A washable prefilter drops into a pocket behind an air shower's intake grille. This part is the bottom of that pocket.

Datum: middle of the filter's lower edge, on the back of the grille panel; x across, y up, z away from the panel.
- The filter is 720 mm long, 180 mm high and 20 mm thick, and weighs 0.32 kg. It stands on this part and lies against the panel.
- Suction pulls it away from the panel with at most 0.72 x 0.18 m x 100 Pa = 13 N.
- It is lifted out and put back monthly, by hand and sometimes damp.
- Two side rails hold the filter's ends. Their lips reach in to x ±344 and down to y 0.
- The grille's slots begin at y 27. Keep the air's way behind them open.
- The panel is 1 mm stainless sheet, free for 40 mm below the filter.
- Room air, 10 to 35 °C; 600 a year.

The rail has three jobs, and a Z section gives each its own face. The foot, 15 mm wide, is welded to the panel below the filter. The web carries the filter's 3 N. The lip stands up behind the filter and keeps suction from pulling it out.

The space under the lip is 20.5 mm deep. With a filter of 20 mm, that leaves 0.5 mm, so it drops in easily but cannot rattle far.

The lip is 18 mm high. It holds the filter's edge well and ends 9 mm below the lowest slots, out of the air's way. Even if it took all 13 N at its tip, it would see only 13 x 18 / (684 x 1² / 6) = 2 MPa. Sheet of 1 mm, like the panel's, is ample.

At 684 mm long, the rail stops 2 mm short of each side rail's lip. It is stainless 304, since filters may go back damp, laser-cut and folded twice.

The part in CadQuery (millimetres):

```python
"""Prefilter bottom rail.

The origin is the brief's datum, but the part is turned by 180 degrees about z: y points down here, and the filter lies at -y.
"""

import cadquery as cq

SKIN = 1
RIB_BRIM = 15
PREFILTER_L = 720
PREFILTER_T = 20
PREFILTER_PLAY = 0.5
POCKET_LIP = 18

length = PREFILTER_L - 2 * POCKET_LIP

high = PREFILTER_T + PREFILTER_PLAY

# A corner's inside radius is SKIN, its outside radius 2 * SKIN
rail = (
    cq.Workplane("YZ")
    .moveTo(-POCKET_LIP, high)
    .lineTo(-SKIN, high)
    .tangentArcPoint((0, high - SKIN), relative=False)
    .lineTo(0, 2 * SKIN)
    .tangentArcPoint((2 * SKIN, 0), relative=False)
    .lineTo(RIB_BRIM, 0)
    .lineTo(RIB_BRIM, SKIN)
    .lineTo(2 * SKIN, SKIN)
    .tangentArcPoint((SKIN, 2 * SKIN), relative=False)
    .lineTo(SKIN, high - SKIN)
    .tangentArcPoint((-SKIN, high + SKIN), relative=False)
    .lineTo(-POCKET_LIP, high + SKIN)
    .close()
    .extrude(length / 2, both=True)
)

result = rail
```
